Design the shoe for a 110 mm motorcycle drum brake. Two work face to face in each drum, so 8,000 are needed a year.

Take the drum's centre as datum, with the line through cam and pivot as x.

- Pivot pin: 14.9 mm, at x = 38. Both shoes share 14.6 mm of its length.
- Cam: at x = -36, 10 mm thick at rest. It bears on a hard steel strip, 21 x 13 x 1 mm, glued to the shoe.
- Lining: 4 mm thick, 24 mm wide, glued on, 0.35 mm clear of the drum.
- Two return springs cross between the shoes at x = -19 and 19. Their bodies reach 25.4 mm from the x line, and they hook in at 30 mm.

A panic stop presses the two shoes with 16 kN in all at the cam: 8 kN each, until the drum's drag shifts load from one to the other. Expect heat and brake dust.

At 8,000 a year a die pays, and the shape suits it: A380 aluminium, pressure die cast with draft.

The lining's bed has a radius of 55 - 0.35 - 4 = 50.65 mm. It is milled after casting, because the glue wants a true surface. Under it runs a 24 mm wide rim, 3 to 4 mm thick, on a 5.6 mm central web. The web's edge stays 26 mm from the centre line, clear of the springs, with a 4 mm hole for each hook.

The eye is only 7 mm thick and lies to one side of the web's middle plane. Turn a second shoe over and its eye laps the first on the same pin, so one casting serves both places. The leading shoe loads its pin hardest. The cam spreads both shoes alike, so its 2 x 8 kN press each lining on the drum with about 8 x 74 / 38 = 15.6 kN, and at a friction of 0.35 the drum drags each with 5.5 kN. The drag helps to press the leading shoe on: its cam end carries only (15.6 x 38 - 5.5 x 55) / 74 = 3.9 kN, and its pin takes 11.7 kN across the x line and 5.5 kN along it, together 13 kN. On 7 x 15 mm that is 124 MPa, and A380 yields at about 160 MPa. The toe is 14 mm thick, to back the whole width of the steel strip. Its worst load comes on the trailing shoe, where the drag works against the cam: 16 - 3.9 = 12.1 kN. The toe and the 5.6 mm web behind it are not yet proved for that, and must be before the die is cut.

CAD program (FreeCAD, mm):

```python
"""Brake shoe."""

import math

import FreeCAD as App
import Part
from FreeCAD import Vector

DRUM_D = 110
LINING_GAP = 0.35
LINING_T = 4
SHOE_W = 24
EYE_T = 14
SHOE_R = DRUM_D / 2 - LINING_GAP - LINING_T
CAM_X = -36
CAM_T = 10
ANCHOR = (38, 0)
SHOE_TIP = (21, 13, 1)
SHOE_SPRINGS = (-19, 19)
SHOE_EDGE = 26
ANCHOR_EYE = 15

Z = Vector(0, 0, 1)


def block(place, length, width, height, corner, draft):
    """A rectangular pad, from a place along its z axis."""
    dx = length / 2 - corner
    dy = width / 2 - corner
    outlines = []
    for z, radius in ((0, corner), (height, corner - height * math.tan(math.radians(draft)))):
        arcs = [
            Part.makeCircle(radius, Vector(*place) + Vector(x, y, z), Z, angle, angle + 90)
            for x, y, angle in ((dx, dy, 0), (-dx, dy, 90), (-dx, -dy, 180), (dx, -dy, 270))
        ]
        edges = []
        for arc, following in zip(arcs, arcs[1:] + arcs[:1]):
            edges += [arc, Part.makeLine(arc.Vertexes[-1].Point, following.Vertexes[0].Point)]
        outlines.append(Part.Wire(edges))
    return Part.makeLoft(outlines, True, True)


def brake_shoe_casting():
    """A rim on a web, with a toe for the cam, and an eye of half the width that laps the other shoe's on the anchor pin."""
    toe = CAM_T / 2 + SHOE_TIP[2]
    rim = Part.makeCone(SHOE_R + 0.8, SHOE_R + 0.4, SHOE_W / 2).cut(
        Part.makeCone(SHOE_R - 4, SHOE_R - 3, SHOE_W / 2)
    )
    upper_side = Part.makeBox(
        3 * SHOE_R, 2 * SHOE_R, 3 * SHOE_R, Vector(-1.5 * SHOE_R, 14, -1.5 * SHOE_R)
    )
    upper_side.rotate(Vector(0, 14, 0), Vector(1, 0, 0), -math.degrees(math.atan(0.04)))

    points = [(-48, toe + 1), (-28, toe + 1), (-26, SHOE_EDGE), (26, SHOE_EDGE), (27, 16), (48, 16), (48, 60), (-48, 60)]
    outline = Part.makePolygon([Vector(x, y, 0) for x, y in points + points[:1]])
    web = Part.Face(outline).extrude(Vector(0, 0, 2.8))
    web = web.common(Part.makeCylinder(SHOE_R - 2, 2.8))
    for x in SHOE_SPRINGS:
        web = web.cut(Part.makeCylinder(2, 2.8, Vector(x, SHOE_EDGE + 4, 0)))

    eye_r = (ANCHOR_EYE + 8) / 2
    eye = Part.makeCone(
        eye_r, eye_r - EYE_T / 2 * math.tan(math.radians(2)), EYE_T / 2, Vector(*ANCHOR, 0)
    )

    half = rim.common(upper_side).fuse(web)
    half = half.fuse(block((CAM_X, toe + 3, 0), 23, 6, EYE_T / 2, 1, 1))
    casting = half.fuse(half.mirror(Vector(0, 0, 0), Z)).removeSplitter()
    casting = casting.fuse(block((ANCHOR[0] - 1, 10, 0), 17, 20, EYE_T / 2, 3, 3))
    return casting.fuse(eye).removeSplitter()


result = (
    brake_shoe_casting()
    .common(Part.makeCylinder(SHOE_R, 2 * SHOE_W, Vector(0, 0, -SHOE_W)))
    .cut(Part.makeCylinder(ANCHOR_EYE / 2, 2 * SHOE_W, Vector(*ANCHOR, -SHOE_W)))
    .removeSplitter()
)
Part.show(result)
```
